- Holds a centrifuge lid shut and releases it at a finger's push of at most 5 N.
- Datum: rotor axis and bench top; front is −y.
- Finger opening in the housing: 28.6 × 7.6 mm, centred at height 20, in a skirt of radius 79.
- Lid lip: radius 72 to 74, with half-round eyes of 5 mm radius at x ±20, flat side down at height 39. The closing lip comes straight down; shut, it pushes up with about 3 N.
- The lip hangs in a trough of the housing, whose underside rises inward from height 32 at the skirt; the way to the finger opening lies under it.
- Slots toward the lip, in the trough's inner wall: 10.4 mm wide at x ±20, up to height 46, open below to the housing's inside; toward the lip a kerb in the trough closes them up to height 38.7.
- Guides: two 6 mm sleeves at x ±23.5, y −53, leaving heights 39.05 to 42.05 free between fixed faces.
- Return spring: bore 4.4, 16 mm long as fitted, 1.3 N; its fixed end is at x 0, y −27, height 40.5, against a rib with a 3.6 mm slot that is open below.
- A lamp 3.8 mm across lies at x 0, y −67 to −62, height 38.7; its leads run back to y −53 and down.
- 30,000 a year, indoors.

Button and catches sit 20 mm apart in height but move together, so one acetal moulding does both jobs and slides on the sleeves without grease.

A 2.7 mm plate carries two noses. They reach radius 73.9, about 1.9 mm into the lip. Their tops slope 45°, so the closing lip pushes them in. Their undersides rise 0.45 mm over 2 mm, or 13°: 3 N of lift pushes back with only 3 × 0.225 = 0.7 N, less than the spring's 1.3 N even without friction.

Slots 9.1 mm long on the 6 mm sleeves give 3 mm of stroke and are the stops at both ends. That withdraws the noses clear of the lip.

A tongue steps down from the plate to the 28 × 7 mm button, split by an 8 mm gap for the lamp. A 2.7 mm square peg carries the spring. The button is hollow from below, so two plates, parted along the underside, form everything.

CAD program (CadQuery, mm):

```python
"""Latch."""

import math
import cadquery as cq

WALL, DRAFT, PLAY = 2.2, 1, 0.3
BUTTON_W, BUTTON_H, BUTTON_Z = 28, 7, 20
EYE_X = 20
EYE_Z = 39
LIP_IN = 71.9
STROKE, LATCH_T = 3, 2.7
LATCH_Z = EYE_Z + 0.2
BUTTON_FRONT, BUTTON_CORNER, BUTTON_BACK = -83.5, -80.5, -72.5
NOSE_TIP, NOSE_W, NOSE_RISE, RAIL_W = 73.9, 8, 0.45, 9.4
TONGUE_W, TONGUE_Z, TONGUE_GAP = 26, 26, 8
GUIDE_X, GUIDE_Y, GUIDE_PAD, NOSE_Y, KNEE_Y, BAR_Y, BAR_W = 23.5, -53, 14, -65.5, -49, -43, 5
PEG_W = 2.7
PEG_L = 20
SLEEVE_D = 6
GUIDE_PAD_X = EYE_X + (GUIDE_PAD - RAIL_W) / 2
GUIDES = [(-GUIDE_X, GUIDE_Y), (GUIDE_X, GUIDE_Y)]


def tan(degrees):
    return math.tan(math.radians(degrees))


def turned(*points):
    """A profile turned about z."""
    return cq.Workplane("XZ").polyline(points).close().revolve(360, (0, 0, 0), (0, 1, 0))


def across(width, *points):
    """A side view, extruded along x."""
    return cq.Workplane("YZ").polyline(points).close().extrude(width / 2, both=True)


def block(x, y, z, width, depth, height):
    """A drafted block that stands on z, or hangs from it if its height is negative."""
    inset = 2 * abs(height) * tan(DRAFT)
    return (
        cq.Workplane("XY", origin=(x, y, z))
        .rect(width, depth)
        .workplane(offset=height)
        .rect(width - inset, depth - inset)
        .loft(ruled=True)
    )


def arch(width, z0, z1):
    """A front view with a round top and drafted sides."""
    spring, flare = z1 - width / 2, (z1 - width / 2 - z0) * tan(DRAFT)
    return (
        cq.Sketch()
        .arc((-width / 2, spring), (0, z1 - 0.1), (width / 2, spring))
        .segment((width / 2 + flare, z0))
        .segment((-width / 2 - flare, z0))
        .close()
        .assemble()
    )


def latch_underside():
    """The side view of the tongue's underside, from the button up to the bar."""
    return (BUTTON_BACK + 0.5, BUTTON_Z + BUTTON_H / 2 - 1), (BUTTON_BACK + 0.6, TONGUE_Z), (KNEE_Y - LATCH_Z + TONGUE_Z, TONGUE_Z), (KNEE_Y, LATCH_Z), (BAR_Y - 1, LATCH_Z)


def button_plan(inset):
    half = BUTTON_W / 2 - inset
    return (
        cq.Sketch()
        .arc((-half, BUTTON_CORNER + inset), (0, BUTTON_FRONT + inset), (half, BUTTON_CORNER + inset))
        .segment((half, BUTTON_BACK - inset))
        .segment((-half, BUTTON_BACK - inset))
        .close()
        .assemble()
        .vertices("<Y")
        .fillet(2.5 - inset)
        .reset()
    )


def make_latch():
    under = latch_underside()
    bottom, top, knee = BUTTON_Z - BUTTON_H / 2, BUTTON_Z + BUTTON_H / 2, LATCH_T * tan(22.5)
    front = under[0][0] - LATCH_T
    tongue = (
        across(2 * TONGUE_W, *under, (BAR_Y - 1, LATCH_Z + LATCH_T), (KNEE_Y - knee, LATCH_Z + LATCH_T),
               (under[2][0] - knee, TONGUE_Z + LATCH_T), (front + 0.1, TONGUE_Z + LATCH_T), (front, under[0][1]))
        .intersect(block(0, -60, bottom, TONGUE_W, 50, 30))
        .cut(block(0, BUTTON_BACK + 21.5, LATCH_Z + 5, TONGUE_GAP, 40, -25))  # clears the lamp
    )

    # a 45 degree ramp on top, and a self-locking wedge underneath
    tip = LATCH_Z + NOSE_RISE
    noses = (
        cq.Workplane("XZ", origin=(0, NOSE_Y, 0))
        .pushPoints([(-EYE_X, 0), (EYE_X, 0)])
        .placeSketch(arch(NOSE_W, LATCH_Z - 1, LATCH_Z + NOSE_W / 2))
        .extrude(20)
        .intersect(turned((0, LATCH_Z), (LIP_IN, LATCH_Z), (NOSE_TIP, tip), (NOSE_TIP, tip + 0.5), (NOSE_TIP - 5, tip + 5.5), (0, tip + 5.5)))
    )

    sections = [
        button_plan(inset).moved(cq.Location(cq.Vector(0, 0, z)))
        for z, inset in ((bottom, 1), (bottom + 1, 0.15), (top - 1, 0), (top, 0.8))
    ]
    pocket = (
        cq.Workplane("XY", origin=(0, 0, bottom))
        .placeSketch(button_plan(WALL))
        .extrude(BUTTON_H - WALL, taper=DRAFT)
    )
    button = (
        cq.Workplane("XY")
        .placeSketch(*sections)
        .loft(ruled=True)
        .cut(pocket)
        .cut(block(0, BUTTON_FRONT, top + 0.1, 1, 12, -0.4))  # a line down the middle
        .union(cq.Workplane("XY", origin=(0, BUTTON_FRONT + 0.9, top - 1)).sphere(1.2))  # pip for the finger
    )

    plane = cq.Workplane("XY", origin=(0, 0, LATCH_Z))
    bar = plane.center(0, BAR_Y - BAR_W / 2).rect(2 * EYE_X, BAR_W).extrude(LATCH_T)
    rail_l = BAR_Y - NOSE_Y + 1
    rails = (
        cq.Workplane("XY", origin=(0, 0, LATCH_Z))
        .pushPoints([(-EYE_X, BAR_Y - rail_l / 2), (EYE_X, BAR_Y - rail_l / 2)])
        .rect(RAIL_W, rail_l)
        .extrude(LATCH_T)
        .edges("|Z")
        .fillet(0.6)
    )
    pads = (
        cq.Workplane("XY", origin=(0, 0, LATCH_Z))
        .pushPoints([(x, GUIDE_Y - STROKE / 2) for x in (-GUIDE_PAD_X, GUIDE_PAD_X)])
        .rect(GUIDE_PAD, SLEEVE_D + 2 * STROKE)
        .extrude(LATCH_T)
        .edges("|Z")
        .fillet(2)
    )
    peg = (
        cq.Workplane("XY", origin=(0, BAR_Y + PEG_L / 2, LATCH_Z))
        .rect(PEG_W, PEG_L)
        .extrude(LATCH_T)
    )

    # the slots' ends are the stops
    slots = (
        cq.Workplane("XY", origin=(0, 0, LATCH_Z))
        .pushPoints([(x, y - STROKE / 2) for x, y in GUIDES])
        .slot2D(SLEEVE_D + STROKE + 0.1, SLEEVE_D + PLAY, 90)
        .extrude(NOSE_W)
    )
    return bar.union(rails).union(pads).union(peg).union(tongue).union(button).union(noses).cut(slots)


result = make_latch()
```
